A pinion drives a vertical rack in front of a carriage plate, about 2.35 m above the floor, where people reach in to service the machine. It needs a surround, closed by a separate flat cover. Datum: the pinion's axis and the plate's front face.

- Pinion: 64 mm over its teeth; with its end washer it reaches 45 mm from the plate.
- Greasing felt: 40 mm wheel, 52.3 mm to the right, 34 mm high. Its 4 mm grease line comes from below, 6 mm above the plate.
- The moving ram's edge passes 25 mm to the left; that side must let the rack through.
- M6 threads in the plate, (right, up): (−3, ±95), (85, ±95), (101, ±55). The same screws hold the cover.
- Plate edges: 130 mm to the right, 115 mm above.
- Oily dust; no strength needed beyond a knock. Twelve a year.

A C-shaped frame, open toward the rack, surrounds the pinion and leaves the ram free. At this volume it is milled from aluminium plate in two set-ups; a casting would need a pattern for a dozen pieces. Black anodising stands up to the oil.

It begins 22 mm left of the axis, 3 mm clear of the ram, and ends at 115 mm right and 110 mm up and down, inside the plate's edges. The depth of 60 mm puts the cover 15 mm beyond the pinion's washer.

Inside, the pocket reaches 83 mm to the right, which leaves 10.7 mm beyond the felt. The walls are 32 mm wide and hold all six screws, whose plain 6.6 mm holes run through the full depth, so frame and cover go on together. A 5.5 mm hole through the lower wall admits the grease line.

Hands reach in here, and milled edges left sharp would cut them. A 0.3 mm chamfer therefore runs round the front, along the outside and the pocket, which hands meet once the cover is off, and down the edges of the open side. It is cut ahead of the anodising. The back edges lie against the plate, and the outer corners are blunt, at 135°.

The part in CadQuery (millimetres):

```python
"""Guard frame. Open toward the rack."""

import cadquery as cq

CLEAR = {4: 4.5, 5: 5.5, 6: 6.6, 8: 9, 10: 11, 12: 13.5, 16: 17.5, 20: 22}  # ISO 273, medium
EDGE_BREAK = 0.3  # chamfer of the cut edges that a hand meets
YZ_MESH = dict(module=2, teeth=30, face=23, bar=24, screw=6, head=11, sunk=7, edge=8, pitch=125)
FELT_D = 40
FELT_LIFT = 12
PINION_R = YZ_MESH["module"] * YZ_MESH["teeth"] / 2
Z_PITCH_X = 85
Z_PINION = (Z_PITCH_X + PINION_R, 2355)
FELT_GAP = 0.3
GUARD_X = (93, 230)
GUARD_Z = (2245, 2465)
GUARD_DEEP = 60
GUARD_WALL = 32
GUARD_CORNER = 14
GUARD_SCREWS = [(112, 2260), (200, 2260), (216, 2300), (216, 2410), (200, 2450), (112, 2450)]


def tip_radius(mesh):
    return mesh["module"] * (mesh["teeth"] + 2) / 2


def felt_reach(mesh):
    return tip_radius(mesh) + FELT_GAP + FELT_D / 2


def guard_outline():
    """About the Z pinion's axis."""
    (left, right), (low, top), c = (x - Z_PINION[0] for x in GUARD_X), (z - Z_PINION[1] for z in GUARD_Z), GUARD_CORNER
    return [(left, low), (right - c, low), (right, low + c), (right, top - c), (right - c, top), (left, top)]


GUARD_HOLES = [(x - Z_PINION[0], z - Z_PINION[1]) for x, z in GUARD_SCREWS]

low = guard_outline()[0][1]
pocket = (
    cq.Workplane("XY")
    .rect(2 * (GUARD_X[1] - Z_PINION[0] - GUARD_WALL), 2 * (-low - GUARD_WALL))
    .extrude(GUARD_DEEP)
    .edges("|Z")
    .fillet(16)
)
# grease line
grease = (
    cq.Workplane("XZ", origin=(felt_reach(YZ_MESH), low, FELT_LIFT / 2))
    .circle(CLEAR[5] / 2)
    .extrude(-GUARD_WALL)
)
frame = (
    cq.Workplane("XY")
    .polyline(guard_outline())
    .close()
    .extrude(GUARD_DEEP)
    .cut(pocket)
    .edges(">Z or (|Z and <X)")  # runs round the outside and the pocket, and down the open side
    .chamfer(EDGE_BREAK)
    .faces(">Z")
    .workplane(origin=(0, 0, 0))
    .pushPoints(GUARD_HOLES)
    .hole(CLEAR[6])
    .cut(grease)
)

result = frame
```
